- Stands behind the door's gap on the pivot side of a control cabinet. It catches dust and drips, and gives the door's seal an edge to press on.
- Datum: x back from the cabinet's front, y in from the side wall's inner face, z up from the cabinet's underside.
- Floor and roof: inner faces at z = 2 and 1,323 mm.
- Door: inner skin at x = 1.5; edge at y = 23, folded back to x = 24. It turns 100° about x = 14, y = 36. Its folded lower and upper edges lie at z = 28 and 1,295.
- Seal on the door: 8 mm wide, 6 mm thick, centred at y = 53, to be squeezed by 2 mm.
- Similar parts lie below and above. Their backs are at x = 34, their ends at y = 49, their sealing edges at z = 38 and 1,287. These edges start at y = 52; from there to the ends, the flat sides are cut back by 5 mm, to z = 33 and 1,292.
- 60 a year, welded in.

Two surfaces are needed: a flat one that closes the space to the side wall, and an edge that meets the seal. That is an angle, folded from 2 mm DC01, which welds to the cabinet's sheet.

The flat side is 54 mm wide, from the wall to the seal's line. Its front lies at x = 32. The door's folded edge swings on a radius of 16.4 mm about the pivot and reaches x = 30.4, so it passes with 1.6 mm to spare.

The standing lip is 28.5 mm high. It ends at x = 5.5, where 4 mm is left for the 6 mm seal.

The lip is only 1,249 mm long, from z = 38 to 1,287. At full height, it would run into the door's folded lower and upper edges. The flat side continues to floor and roof, 1,321 mm in all. Beyond the lip it is cut back by 5 mm to meet the neighbouring angles and to stay clear of the fold, whose outer radius is 4 mm. This leaves a hole of 3 × 5 mm between the angles at each end, from y = 49 to 52, through which dust and drips would get into the cabinet. Both holes are therefore filled with TIG weld, over a copper bar held behind them, once the angles are welded in and before painting.

The part in OpenSCAD (millimetres):

```openscad
/*
Pivot jamb.

The origin is the fold's outer corner at mid-height: x = 34, y = 54, z = 662.5 from the brief's datum.
Here x runs to the side wall, y forward to the door and z down.
*/

$fn = 96;

CAB_W = 620;
CAB_H = 1325;
CAB_T = 2;
DOOR_D = 24;
DOOR_T = 1.5;
KEEPER = [28, 40, 8];
// a gutter behind the door's gap, and its clear opening
FRAME_Y = [-254, 274];
FRAME_Z = 38;
GUTTER_RELIEF = 5;
SEAL_T = 6;
SEAL_SQUEEZE = 2;
CAM_FACE = DOOR_D + KEEPER[2] + CAB_T;

side = 0;
web = CAB_W / 2 - CAB_T - abs(FRAME_Y[side]);
lip = CAB_H - 2 * FRAME_Z;
length = CAB_H - 2 * CAB_T;

t = CAB_T;

module block(x0, x1, y0, y1, z0, z1) {
    translate([x0, y0, z0])
        cube([x1 - x0, y1 - y0, z1 - z0]);
}

// Points of a quarter circle about (c, c), from angle a to angle b
function bend(c, r, a, b) =
    let (n = ceil($fn / 4))
    [for (i = [0:n]) let (w = a + (b - a) * i / n) [c + r * cos(w), c + r * sin(w)]];

// Sheet t thick with one square bend at the origin, inner radius t, legs along x and y
module folded(x, y, t, a, b) {
    translate([0, 0, a])
        linear_extrude(height = b - a)
            polygon(concat(
                [[x, 0], [x, t]],
                bend(2 * t, t, 270, 180),
                [[t, y], [0, y]],
                bend(2 * t, 2 * t, 180, 270)
            ));
}

union() {
    folded(web, CAM_FACE - DOOR_T - SEAL_T + SEAL_SQUEEZE, t, -lip / 2, lip / 2);
    // The hole that this cut-back leaves at each end is filled with weld once the angles are in
    block(GUTTER_RELIEF, web, 0, t, -length / 2, length / 2);
}
```
